- One of two links that carry a folding wing, swing it out and hold it there with no other latch.
- Datum: edge of the fixed plate x = 0, wing side positive.
- Fixed end: gripped from x = -14.5 to -5.5, on a 2 mm peg at -12.5 and an M2 screw at -8.5.
- Wing end: the wing starts at x = 13; gripped from 15 to 30, with M2 screws at 20 and 27.
- Above the fixed end lies a convex seat, 12.7 wide with radius 15. The wing has such a seat only from x = 13 to 15.8, then a round nut 4.35 across on each screw. Both jaws below are flat.
- Motion: the wing folds 95° downward, 500 times.
- Each link carries half the wing's weight, 0.16 N at 55 mm, or 9 N mm.
- 160 a year, indoors.

Half-inch measuring tape suits the seats: spring steel 12.7 mm wide and 0.1 mm thick, curved to 15 mm. Flattened it bends as a hinge, and when its curve returns it locks.

Between the grips 20.5 mm can bend. Over 95° that is a mean radius of 12.4 mm and a strain of 0.05/12.4 = 0.40%, against about 0.7% from which such strip springs back. Folded, the tape pushes with 18.9 x 12.7 x (1/12.4 + 0.3/15) = 24 N mm, against 9 from the weight. The torque falls during the swing, so the opening has to be tested, and so do the 500 folds.

A piece is 44.5 mm long and ends flush with both grips. Its four 2.4 mm holes lie on the crown and all under the jaws, so none weakens the bending length. Laser cutting makes holes and ends without a press tool and keeps the tape's curve.

The part in CadQuery (millimetres):

```python
"""Tape spring. A length of half-inch measuring tape, curved, heat-set and coated as sold, hollow side up: hinge, spring and lock in one.
Here x = 0 is the tape's middle, which lies 7.75 to the wing side of the fixed plate's edge."""

import math
import cadquery as cq

M2_CLEAR = 2.4
TAPE_W = 12.7
TAPE_FREE = 13
TAPE_T, TAPE_R = 0.1, 15
WING_GRIP, WING_SCREW_XS = 17, (7, 14)  # from the wing's root
BODY_GRIP, BODY_SCREW_X, PEG_X = 14.5, 8.5, 12.5  # from the fixed plate's edge
TAPE_L = BODY_GRIP + TAPE_FREE + WING_GRIP
TAPE_X = TAPE_L / 2 - BODY_GRIP
TAPE_HOLES = [(x - TAPE_X, 0) for x in (-PEG_X, -BODY_SCREW_X, *(TAPE_FREE + x for x in WING_SCREW_XS))]

arc = TAPE_W / (TAPE_R + TAPE_T / 2)
outer = TAPE_R + TAPE_T
y, z = math.sin(arc / 2), math.cos(arc / 2)

tape = (
    cq.Workplane("YZ")
    .moveTo(-outer * y, outer - outer * z)
    .threePointArc((0, 0), (outer * y, outer - outer * z))
    .lineTo(TAPE_R * y, outer - TAPE_R * z)
    .threePointArc((0, TAPE_T), (-TAPE_R * y, outer - TAPE_R * z))
    .close()
    .extrude(TAPE_L / 2, both=True)
)
holes = cq.Workplane("XY").pushPoints(TAPE_HOLES).circle(M2_CLEAR / 2).extrude(TAPE_W / 2, both=True)

result = tape.cut(holes)
```
